A robot's camera mast pans on a part that joins its steel servo cradle, above, to a turning hub, below, and covers the bearing from dirt; the datum is the pan axis. The hub's end face is 24.2 mm across with a 7 mm bore, four M3 screws on a 14 mm circle pass from the cradle's 2.5 mm base through this part and the hub into the servo's horn, the base's corners reach 37 mm from the axis, and a 76 mm acetal ring on the deck catches the rim when a 45 N knock on the camera tips the mast with 7.3 N m. The arm's ends swing past 3 mm above the level of its underside, and 100 a year are wanted.

This is a plain disc, laser-cut from 2 mm 5052 and powder coated.

Its 78 mm diameter comes from both neighbours. It reaches 2 mm past the cradle's furthest corner, so no edge of steel overhangs, and it covers the 76 mm ring that has to catch it. A knock then lands about 38 mm out, with at most 7.3 / 0.038 = 192 N. The cradle's steel base, clamped on top by the same screws, stiffens the middle, so the disc itself can stay thin.

Four 3.4 mm holes on the 14 mm circle let the screws through to the horn. No thread is cut here, so one set of screws clamps cradle, disc and hub together. The 7 mm centre hole repeats the hub's bore.

The model, in CadQuery:

```python
"""Turntable."""

import cadquery as cq

PLATE = 2
CLEAR_M3 = 3.4
HORN_CIRCLE = 14
DISC_D = 78
PAN_HUB_BORE = 7

result = (
    cq.Workplane("XY")
    .circle(DISC_D / 2)
    .circle(PAN_HUB_BORE / 2)
    .extrude(PLATE)
    .cut(
        cq.Workplane("XY")
        .polarArray(HORN_CIRCLE / 2, 0, 360, 4)
        .circle(CLEAR_M3 / 2)
        .extrude(PLATE)
    )
)
```
